- Turns air pressure into push and pull in a cylinder of 63 H9 bore.
- The caps' stop floors are 196 mm apart, each at the bottom of a dish 55 mm wide and 6 mm deep. A 3 mm bumper lies on each piston face. Travel must be 150 mm, +2/0.
- Sits on a 14.96 mm rod stem, sealed by an O-ring 15 x 2. Bosses with 25 mm necks clamp its two faces with 12 kN.
- Carries two lip rings 63 x 53 x 4.25, a split guide band 11.6 wide and 59.8 inside, and a magnet 59.6 x 50 x 5 in two halves that must not come loose.
- 10 bar working, 16 bar peak; -20 to +80 °C, no added oil.
- Yearly need: 10,000.

Travel settles the length: 196 less two bumpers and 150.8 mm leaves 39.2 mm between the faces.

The ring grooves would need sliding cores in a die, so the piston is turned from 6061-T6 bar, with bore, rim and grooves in one chucking to keep them concentric.

The rim is 62.4 mm across, 0.3 mm clear of the bore all round, so the guide band touches first. The rim is 31.2 mm long. Beyond it a 54 mm hub stands 4 mm out at each end and enters the cap's dish; with the bumper, that leaves 1 mm between rim and cap.

The magnet groove lies in the floor of the guide band's groove, so the band holds both halves in. The lip ring grooves lie outside it, one for each direction of pressure.

The O-ring sits in an 18.2 mm recess at the front of the bore, squeezed by about a fifth. The clamp puts about 55 MPa on the front face.

CAD program (CadQuery, mm):

```python
"""Piston."""

import cadquery as cq

BORE = 63
PISTON_D, RIM_HALF, PISTON_HUB_D, PISTON_HALF = 62.4, 15.6, 54, 19.6
LIP_GROOVE_D, LIP_GROOVE_W, LIP_GROOVE_AT = 53, 4.5, 8.6  # for lip rings 63 x 53 x 4.25
BAND_GROOVE_D = 59.8
BAND_GROOVE_W = 12
MAGNET_GROOVE_D = 50
MAGNET_GROOVE_W = 5.2
STEM_BORE = 15
STEM_GROOVE_D = 18.2
STEM_GROOVE_W = 2.7
PISTON_GROOVES = [(-LIP_GROOVE_AT - LIP_GROOVE_W, LIP_GROOVE_W, LIP_GROOVE_D), (-BAND_GROOVE_W / 2, BAND_GROOVE_W, BAND_GROOVE_D),
                  (-MAGNET_GROOVE_W / 2, MAGNET_GROOVE_W, MAGNET_GROOVE_D), (LIP_GROOVE_AT, LIP_GROOVE_W, LIP_GROOVE_D)]
PISTON_END = [(PISTON_HALF, PISTON_HUB_D - 0.8), (PISTON_HALF - 0.4, PISTON_HUB_D), (RIM_HALF, PISTON_HUB_D), (RIM_HALF, PISTON_D - 1.2), (RIM_HALF - 1, PISTON_D)]
PISTON_FRONT = [(-x, d) for x, d in PISTON_END]
PISTON_BORE = [(-PISTON_HALF, STEM_GROOVE_D + 0.4), (0.4 - PISTON_HALF, STEM_GROOVE_D), (STEM_GROOVE_W - PISTON_HALF, STEM_GROOVE_D),
               (STEM_GROOVE_W - PISTON_HALF, STEM_BORE), (PISTON_HALF, STEM_BORE)]


def section(outline):
    """Half section of a ring, about the plane's x axis."""
    return cq.Workplane("XY").polyline([(x, d / 2) for x, d in outline]).close()


def band(start, width, inner, outer):
    return section([(start, inner), (start + width, inner), (start + width, outer), (start, outer)])


piston = section(PISTON_FRONT + PISTON_END[::-1] + PISTON_BORE[::-1]).revolve(360, (0, 0, 0), (1, 0, 0))
for start, width, d in PISTON_GROOVES:
    piston = piston.cut(band(start, width, d, BORE).revolve(360, (0, 0, 0), (1, 0, 0)))

result = piston
```
